A toy robot's gear case needs a front cover that also supports the axles and holds the motor. Datum: x across, y up from the floor, z forward.

- It sits at z = 5.1 on posts for 2.2 mm screws at (±9.4, 30.6), (22.5, 70) and (−27.4, 60).
- Gears of 10.35 mm radius reach z = 22.4 on 2 mm pins at (0, 44.5) and (−12.95, 45.6). The pins end at z = 24.7 and load the cover with up to 6 N each.
- A gear of 10.65 mm radius turns on a 2 mm axle at (15.6, 57), with a collar up to z = 14.9 and its end at z = 17.
- Motor: 17 g, 20.1 mm wide, 15.1 across flats; axis upright at x = −12.95, z = 14.8; body from y = 58.1 to 83.1. The case behind carries its rear flat at z = 7.25 and stops it at both ends.
- A gear of 6.6 mm radius on the upright axis x = z = 0 enters at y 33.7–36.9.
- A circuit board, its back at z = 17.8, needs a rest near (9, 60.6).
- The toy falls 0.9 m. Yearly need: 200,000.

A flat plate on pillars would need separate axle supports and a motor clip. One ABS moulding does all three jobs: three drums over the gears, joined to a strap over the motor, with walls of about 1.2 mm.

The drums clear the gear tips by at least 0.45 mm. Sockets of 2.12 mm run on to z = 25, which leaves 0.3 mm in front of the pins. The third axle passes through a lower roof at z 15.2–16.4, so the board can lie in front of it. A small rib on that roof rises to z = 17.8 and supports the board.

The strap covers the first 15 mm of the motor. Two ribs inside it end at z = 22.15, 0.2 mm past the motor's flat, to hold the can without a screw. If they only touched it, at z = 22.35, a moulding error of 0.1 mm would leave the can loose or lift the cover off its posts; with 0.2 mm, the same error still leaves 0.1 mm of press. The roof, 20 mm wide and 1.2 mm thick, bends by 0.2 mm and presses on the can with some 6–23 N. The ribs are only 2 mm across, because ribs of 12 mm would bear near the strap's walls, where the roof hardly bends. A notch in the lower wall lets the upright gear in. Four ears, 1.4 mm thick, take the screws and point at the drums or the strap that they hold down.

CAD program (build123d, mm):

```python
"""Cover plate."""

from math import atan2, cos, degrees, hypot, radians, sin, sqrt, tan
from build123d import *

RIB = 1.2  # walls and ribs
PLATE = 1.4  # ears
DRAFT, PIN_DRAFT, NOTCH_DRAFT = 1.0, 0.6, 3.0
CLEAR = 2.5
BOSS = 4.6
PIN_RUN = 2.12
MODULE = 0.5
SHIFT = 0.3
PINION_TEETH = 12
WHEEL_TEETH = 40
CAM_TEETH = 62
STAGE = MODULE * (PINION_TEETH + WHEEL_TEETH) / 2
CROWN_AXLE, CAM_AXLE = (0, 44.5), (0, 67)
MOTOR_AXLE = (-STAGE * cos(radians(5)), CROWN_AXLE[1] + STAGE * sin(radians(5)))
TO_CLUTCH, TO_CAM, AXLE_SPAN = MODULE * WHEEL_TEETH, MODULE * (PINION_TEETH + CAM_TEETH) / 2, CAM_AXLE[1] - CROWN_AXLE[1]
CLUTCH_RISE = (TO_CLUTCH**2 - TO_CAM**2 + AXLE_SPAN**2) / (2 * AXLE_SPAN)
CLUTCH_AXLE = (sqrt(TO_CLUTCH**2 - CLUTCH_RISE**2), CROWN_AXLE[1] + CLUTCH_RISE)
GEAR_PIN = 20
GEAR_PIN_Z = 4.7
CROWN_WEB_Z = 7.1
MOTOR_Y, MOTOR_Z = MOTOR_AXLE[1] + 12.5, 14.8  # front face and axis of the 130 can
SPIN_GEAR_Z = (33.7, 36.9)
CASE_FRONT = (3.7, 5.1)
PLATE_SCREWS = [(9.4, 30.6), (-9.4, 30.6), (22.5, 70), (-27.4, 60)]
PLATE_TOP, CLUTCH_TOP, WHEEL_ROOM, STRAP_Y = 22.5, 15.2, 11, 73
CLUTCH_ROOM = WHEEL_ROOM + 2 * SHIFT * MODULE
BOARD_Z = 17.8


def slope(angle):
    return tan(radians(angle))


def each(value, count):
    return list(value) if isinstance(value, (list, tuple)) else [value] * count


def inset(points, by):
    """An anticlockwise polygon with each side moved inward."""
    count = len(points)
    sides = []
    for k, shift in enumerate(each(by, count)):
        (x0, y0), (x1, y1) = points[k], points[(k + 1) % count]
        length = hypot(x1 - x0, y1 - y0)
        a, b = (y0 - y1) / length, (x1 - x0) / length
        sides.append((a, b, a * x0 + b * y0 + shift))
    return [((c * e - b * f) / (a * e - b * d), (a * f - c * d) / (a * e - b * d)) for (a, b, c), (d, e, f) in zip(sides[-1:] + sides, sides)]


def rounded(points, radii, z=0):
    """The wire of a polygon with round corners at height z."""
    corners = [Vector(*p, z) for p in points]
    arcs = []
    for k, radius in enumerate(each(radii, len(corners))):
        here = corners[k]
        back, on = corners[k - 1] - here, corners[(k + 1) % len(corners)] - here
        reach = min(radius / slope(back.get_angle(on) / 2), 0.48 * back.length, 0.48 * on.length)
        arcs.append(Edge.make_tangent_arc(here + back.normalized() * reach, -back, here + on.normalized() * reach))
    return Wire([edge for arc, after in zip(arcs, arcs[1:] + arcs) for edge in (arc, Edge.make_line(arc @ 1, after @ 0))])


def prism(points, root, tip, draft=DRAFT, corner=0):
    """A polygon, given at the tip, that widens toward its root."""
    grow = abs(tip - root) * slope(draft)
    levels = [(inset(points, -grow), root, grow), (points, tip, 0)]
    if corner:
        return Solid.make_loft([rounded(p, [r + more for r in each(corner, len(p))], z) for p, z, more in levels], ruled=True)
    return Solid.make_loft([Wire.make_polygon([(*q, z) for q in p]) for p, z, _ in levels], ruled=True)


def oblong(x0, x1, y0, y1):
    (x0, x1), (y0, y1) = sorted((x0, x1)), sorted((y0, y1))
    return [(x0, y0), (x1, y0), (x1, y1), (x0, y1)]


def slab(x0, x1, y0, y1, root, tip, draft=DRAFT, corner=0):
    return prism(oblong(x0, x1, y0, y1), root, tip, draft, corner)


def post(at, root, tip, d, draft=PIN_DRAFT):
    """A boss or a core pin along Z, d across at its tip."""
    base, length = Plane((*at, root), x_dir=(1, 0, 0), z_dir=(0, 0, tip - root)), abs(tip - root)
    return Solid.make_cone(d / 2 + length * slope(draft), d / 2, length, base) if draft else Solid.make_cylinder(d / 2, length, base)


def turned(profile):
    """A solid about Z from its half section of (radius, z)."""
    return Solid.revolve(Face(Wire.make_polygon([(r, 0, z) for r, z in profile])), 360, Axis.Z)


def united(first, *others):
    return first.fuse(*others).solid()


def bore(d, z0, z1, lead=0.3):
    """A through bore with a lead-in at both ends."""
    r = d / 2
    return turned([(0, z0), (r + lead, z0), (r, z0 + lead), (r, z1 - lead), (r + lead, z1), (0, z1)])


def socket(at, mouth, bottom, d, lead=0.3):
    """A blind bore with a lead-in."""
    r, step = d / 2, lead if bottom > mouth else -lead
    return Pos(*at) * turned([(0, mouth), (r + lead, mouth), (r, mouth + step), (r, bottom), (0, bottom)])


def cover_form(t=0):
    """Drums over the wheels and a strap over the motor; t = RIB is the room inside."""
    face, x, wall = CASE_FRONT[1], MOTOR_AXLE[0], RIB - t
    wheels = [(MOTOR_AXLE, PLATE_TOP, WHEEL_ROOM), (CROWN_AXLE, PLATE_TOP, WHEEL_ROOM), (CLUTCH_AXLE, CLUTCH_TOP, CLUTCH_ROOM)]
    drums = [post(at, face, top + wall, 2 * (room - 0.2 + wall)) for at, top, room in wheels]
    strap = slab(x - 10.1 - wall, x + 10.1 + wall, MOTOR_AXLE[1] + 1, STRAP_Y + 2 * t, face, PLATE_TOP + wall, PIN_DRAFT)
    return united(*drums, strap.fillet(2.4 + wall, strap.faces().sort_by(Axis.Z)[-1].edges().filter_by(Axis.Y)))


def spin_gear_notch():
    return slab(-5.2, 5.2, SPIN_GEAR_Z[0] - 2.5, SPIN_GEAR_Z[1], CASE_FRONT[1] - 1, CROWN_WEB_Z, NOTCH_DRAFT)


face, x, pin_end = CASE_FRONT[1], MOTOR_AXLE[0], GEAR_PIN_Z + GEAR_PIN + 0.3
with BuildPart() as plate:
    add(cover_form())
    with BuildSketch(Plane.XY.offset(face)):
        for at, aim in zip(PLATE_SCREWS, [CROWN_AXLE, MOTOR_AXLE, CLUTCH_AXLE, (x, PLATE_SCREWS[3][1])]):
            with Locations(Pos(*at) * Rot(0, 0, degrees(atan2(aim[1] - at[1], aim[0] - at[0]))) * Pos(4, 0)):
                SlotCenterToCenter(8, 5.6)
    extrude(amount=PLATE)
    add([cover_form(RIB), spin_gear_notch()], mode=Mode.SUBTRACT)
    add([slab(x - 1, x + 1, MOTOR_Y + y, MOTOR_Y + y + RIB, PLATE_TOP + 0.2, MOTOR_Z + 7.55 - 0.2) for y in (4, 12)])  # press on the motor's flat by 0.2, as the roof bends
    add(slab(6, 12, 60, 61.2, CLUTCH_TOP + 0.5, BOARD_Z))  # rest for the board
    add([post(at, PLATE_TOP + RIB, pin_end + RIB, BOSS) for at in (MOTOR_AXLE, CROWN_AXLE)])
    add([socket(at, PLATE_TOP, pin_end, PIN_RUN) for at in (MOTOR_AXLE, CROWN_AXLE)], mode=Mode.SUBTRACT)
    add(Pos(*CLUTCH_AXLE) * bore(PIN_RUN, CLUTCH_TOP, CLUTCH_TOP + RIB), mode=Mode.SUBTRACT)
    add([post(at, face, face + PLATE, CLEAR, 0) for at in PLATE_SCREWS], mode=Mode.SUBTRACT)

result = plate.part
```
